A robot's forearm has two side plates. The left one carries the elbow and wrist servos; this is the right one. Positions are from the elbow axis.

- Pivots: at the elbow and 165 mm ahead, at the wrist. At each, a sleeve of 6 mm outside diameter is clamped to the outer face by an M3 screw, which needs a thread here.
- Three cross rods with M3 threads join it to the left plate: 32 behind, 78 and 116 ahead, all on the line through both axes.
- Camera servo, mounted from outside: shaft 14 behind and 34 above the elbow. Its case is 22.8 x 12.2 mm, with its long end forward and the shaft 6.1 from the rear end. M2 ear holes are 27.8 apart.
- That case reaches inward over the elbow servo, which fills 10 mm above and below the line.
- Worst torque at the elbow: 3.2 N m.
- The arm lifts this part, so it should be light. One a year.

This plate guides and spaces more than it drives, so it is thin: 2 mm 6061, laser-cut flat and tumbled.

The main strip is 30 mm high and runs from 40 mm behind the elbow to 20 mm past the wrist. Even if it took the whole 3.2 N m alone, the stress at a rod's hole would be 3200 / 300 mm³ = 11 MPa.

A 2 mm sheet would give the pivot screws only four turns of thread, so both pivots have a 4.2 mm hole for a pressed-in M3 clinch nut. The rods need only 3.4 mm clearance holes.

The camera's servo sits on a lug, 37 mm long, that rises to 45 mm above the line. Its window starts about 28 mm up, well over the elbow servo's case. The lug leaves over 3 mm of metal beyond each ear hole, and its inner corners are rounded by 4 to 6 mm.

The model, in CadQuery:

```python
"""Right forearm plate. It carries the two pivots and, on a lug, the camera's servo."""

import cadquery as cq

SHEET = 2
CLEAR = {2: 2.2, 3: 3.4, 4: 4.5}
FOREARM = 165
FORE_HALF = 15
FORE_TAIL = 40
FORE_TIP = 20
FORE_RODS = (32, -78, -116)
CLINCH_HOLE = 4.2
CAMERA_PIVOT = (14, 34)
MINI = dict(l=22.8, w=12.2, up=6.8, down=15.9, axis=6.1, ears=32.3, holes=(27.8, 0), hole=2.2, collar=(11.6, 4), spline=4.8, horn=(15, 3, 15), pcd=11, screw=2, eye=4.5)


def outline(*points):
    """A plate with a polygon's outline; a third number rounds that corner."""
    body = cq.Workplane("XY").polyline([p[:2] for p in points]).close().extrude(SHEET)
    for x, y, *radius in points:
        if radius:
            body = body.edges(cq.selectors.NearestToPointSelector((x, y, SHEET / 2))).fillet(radius[0])
    return body


tip, h = -FOREARM - FORE_TIP, FORE_HALF
x, y = CAMERA_PIVOT
middle = x + MINI["axis"] - MINI["l"] / 2
ear = MINI["holes"][0] / 2

plate = outline((tip, -h, 12), (FORE_TAIL, -h, 10), (FORE_TAIL, h, 8), (x + 13, h, 4), (x + 13, y + 11, 6), (x - 24, y + 11, 6), (x - 24, h, 6), (tip, h, 12))
plate = (
    plate.faces(">Z")
    .workplane(origin=(0, 0, 0))
    .pushPoints([(middle, y)])
    .rect(MINI["l"] + 0.5, MINI["w"] + 0.5)
    .cutThruAll()
    .pushPoints([(middle - ear, y), (middle + ear, y)])
    .hole(CLEAR[MINI["screw"]])
    .pushPoints([(0, 0), (-FOREARM, 0)])
    .hole(CLINCH_HOLE)
    .pushPoints([(rod, 0) for rod in FORE_RODS])
    .hole(CLEAR[3])
)

result = plate
```
